On a drone's power boards, the plus and minus cables of a 500 A battery end side by side. If a nut loosens, one lug could swing into the other. Design a guard against that.

- Datum: the board's surface, on the line midway between the two M6 terminals. Each terminal is 11 mm from this line and 12 mm along it.
- The lugs sit 13.5 mm above the board. Their cables are about 10 mm thick and leave along the line, away from the datum.
- The board is 1.6 mm thick and has two 3.2 mm holes on the line, at 24 and 38 mm. Fasteners come from its back.
- 52 V nominal, with peaks near 71 V.
- It must insulate and not feed a fire.
- Yearly quantity: 80,000.

The guard is a plain wall between the lugs, moulded in flame-retardant PBT with 30% glass. PBT takes up little water, so it keeps its insulation in damp air.

The wall runs from 1 to 44 mm along the line, past the terminals and along the first stretch of cable. It is 27 mm high, 13.5 mm above the lugs' seats, so a 10 mm cable end cannot ride over it. At 2.6 mm thick it leaves 9.7 mm to each terminal's centre; a turning lug meets it and stops.

Two round pillars, 6.4 mm across and 11 mm high, stand in the wall over the board's holes. Tapping screws from the back cut into their 2.4 mm cores, 9 mm deep. Two screws also keep the wall from turning. Draft runs upward from the board, so the part leaves a simple two-part mould.

The model, in FreeCAD:

```python
"""Lug barrier."""

import math
import FreeCAD as App
import Part
from FreeCAD import Vector

BARRIER_L = 44
BARRIER_XS = (24, 38)


def tan(angle):
    return math.tan(math.radians(angle))


def peg(at, d, length, draft):
    """A round boss or pocket, d across where it starts, narrowing by its draft."""
    return Part.makeCone(d / 2, d / 2 - length * tan(draft), length, Vector(*at))


def outline(x0, x1, y0, y1, z):
    return Part.makePolygon([
        Vector(x0, y0, z),
        Vector(x1, y0, z),
        Vector(x1, y1, z),
        Vector(x0, y1, z),
        Vector(x0, y0, z),
    ])


def block(x0, x1, y0, y1, z0, z1, draft):
    """An outline at z0, carried to z1 and narrowing by its draft."""
    shrink = (z1 - z0) * tan(draft)
    start = outline(x0, x1, y0, y1, z0)
    end = outline(x0 + shrink, x1 - shrink, y0 + shrink, y1 - shrink, z1)
    return Part.makeLoft([start, end], True, True)


def make_lug_barrier():
    """Stands between the plus and minus lugs, and keeps them from turning toward each other."""
    barrier = block(1, BARRIER_L, -1.3, 1.3, 0, 27, draft=0.6)
    barrier = barrier.fuse([peg((x, 0, 0), 6.4, 11, 1) for x in BARRIER_XS]).removeSplitter()
    return barrier.cut([peg((x, 0, 0), 2.4, 9, 0.6) for x in BARRIER_XS])


result = make_lug_barrier()
Part.show(result)
```
